- A removable lid over the belt drive at the back of a robot's elbow; it keeps out dust and splashed coolant, and fingers away from the belt.
- Datum: the shaft's axis on the elbow's flat rear face.
- That face is 116 wide; it reaches 62 above and 109 below the datum.
- Four M4 threads: 51 to each side at 98 below, 44 to each side at 44 above.
- Two belt pulleys, up to Ø68, one on the datum and one 67 below; they end 21 mm behind the face, and the lower one's shaft 30 mm.
- Four cables turn into the hollow shaft and reach 49 mm behind the face, near the axis. They leave the face through a Ø23 grommet, 41 to the left (seen from behind) and 16 below.
- Bedded on liquid gasket. It comes off whenever the belt is serviced.
- 300 robots a year, one each.

Only the cables need depth, and only from their grommet to the shaft; the pulleys and the lower shaft are content with 30 mm. So the lid is a dome: nearly the full 116 mm width at the joint, shrinking to a crown 57 mm deep. The slopes also let the pattern leave the sand. A356 in sand suits 300 a year and this free shape; bent sheet would need welded corners to keep splash out.

Walls are 4 mm. The cables keep a few millimetres to the ceiling where they turn in.

Four columns take the screws, each filled out to both walls of its corner; with their draft they reach 7 mm from the screw's axis toward the hollow at the joint, and 7.5 mm under the dome. The heads sit 12 mm above the joint at the bottom of counterbores, so M4 × 20 screws suffice under a 57 mm dome, and 8 mm of thread engages. The lower two counterbores break out at the lid's corners.

At the heads the columns reach 7.2 mm, so the Ø8 counterbores leave 3.2 mm of metal to the hollow, and 2.2 mm if a core lies 1 mm off. Columns 11.4 mm wide there would leave 1.7 mm, and with such a core 0.7 mm, between the coolant and the belt. If the upper two stood clear of the side wall, the sand between would be under 3 mm thick. Filled out, their corners are some 20 mm thick beside 4 mm walls, so the foundry sets chills there against shrinkage holes.

The joint face is milled flat for the gasket. The rest stays as cast, tumbled and painted.

CAD program (FreeCAD, mm):

```python
"""Rear cover. The origin is the shaft's axis on the joint face; seen from behind, x runs left and y runs down, and z points away from the elbow."""

import math

import FreeCAD as App
import Part
from FreeCAD import Vector

STOCK = 3  # of castings
CLEARANCE, COUNTERBORE = 4.5, 8  # M4
COVER_WALL, COVER_BOSS = 4, 16  # a column reaches half its width from the screw toward the hollow, less its draft
REAR_COVER = [(-STOCK, 58, -107, 61, 14), (15, 57, -105, 56, 16), (26, 56, -100, 50, 18), (38, 54, -87, 38, 22), (49, 48, -73, 20, 24), (57, 34, -57, 0, 22)]
REAR_COVER_SINK = (1, 1, 2, 3, 3.5, 4)  # of the hollow under each row
REAR_SCREWS = ((-51, 98), (51, 98), (-44, -44), (44, -44))
GRIP = 12


def oblong(width, height, radius, x=0, y=0, z=0):
    """The wire of a rounded rectangle."""
    arcs = []
    for k, (i, j) in enumerate(((-1, -1), (1, -1), (1, 1), (-1, 1))):
        centre = Vector(x + i * (width / 2 - radius), y + j * (height / 2 - radius), z)
        angles = [math.radians(180 + 90 * k + turn) for turn in (0, 45, 90)]
        arcs.append([centre + Vector(radius * math.cos(a), radius * math.sin(a), 0) for a in angles])
    edges = []
    for k, arc in enumerate(arcs):
        edges.append(Part.Arc(*arc).toShape())
        edges.append(Part.LineSegment(arc[2], arcs[(k + 1) % 4][0]).toShape())
    return Part.Wire(edges)


def evened(rows, count):
    """Rows at even steps along the outline, on curves that pass through the given rows and never overshoot."""
    steps = [math.hypot(b[0] - a[0], max(abs(v - u) for u, v in zip(a[1:], b[1:]))) for a, b in zip(rows, rows[1:])]
    rates = [[(v - u) / step for u, v in zip(a, b)] for a, b, step in zip(rows, rows[1:], steps)]
    slopes = [rates[0], *([2 * p * q / (p + q) if p * q > 0 else 0 for p, q in zip(a, b)] for a, b in zip(rates, rates[1:])), rates[-1]]
    for i in range(count):
        run, k = sum(steps) * i / (count - 1), 0
        while k < len(steps) - 1 and run > steps[k]:
            run, k = run - steps[k], k + 1
        t, step = run / steps[k], steps[k]
        yield [(1 + 2 * t) * (1 - t) ** 2 * a + t * (1 - t) ** 2 * step * p + t * t * (3 - 2 * t) * b + t * t * (t - 1) * step * q
               for a, b, p, q in zip(rows[k], rows[k + 1], slopes[k], slopes[k + 1])]


def lofted(rows, count=12):
    """A smooth solid along z; each row holds a height and the sizes of its section."""
    wires = [oblong(2 * half, high - low, radius, 0, -(high + low) / 2, z)
             for z, half, low, high, radius in evened(rows, count)]
    return Part.makeLoft(wires, True, False, False, 8)


def bosses(points, height, draft=1):
    """Drafted columns that stay in a cover's hollow, each filled out to both walls of its corner."""
    shift = 20 - COVER_BOSS / 2
    radius = COVER_BOSS / 2 - 0.5
    length = height + 2 * STOCK
    inset = length * math.tan(math.radians(draft))
    columns = []
    for x, y in points:
        x, y = x + math.copysign(shift, x), y + math.copysign(shift, y)
        low = oblong(40 - 2 * inset, 40 - 2 * inset, radius - inset, x, y, height - length)
        high = oblong(40, 40, radius, x, y, height)
        columns.append(Part.makeLoft([low, high], True, True))
    return columns


height = REAR_COVER[-1][0]
inner = [(depth - sink, half - COVER_WALL, low + COVER_WALL, high - COVER_WALL, r - 3) for sink, (depth, half, low, high, r) in zip(REAR_COVER_SINK, REAR_COVER)]

room = lofted(inner)
for boss in bosses(REAR_SCREWS, height):
    room = room.cut(boss)

cover = lofted(REAR_COVER).cut(room)
cover = cover.common(Part.makeBox(200, 250, 100, Vector(-100, -100, 0)))

# Holes for the screws, counterbored from the face that their heads bear on
for x, y in REAR_SCREWS:
    hole = Part.makeCylinder(CLEARANCE / 2, GRIP + 1, Vector(x, y, 0))
    seat = Part.makeCylinder(COUNTERBORE / 2, height - GRIP, Vector(x, y, GRIP))
    cover = cover.cut(hole.fuse(seat))

result = cover
Part.show(result)
```
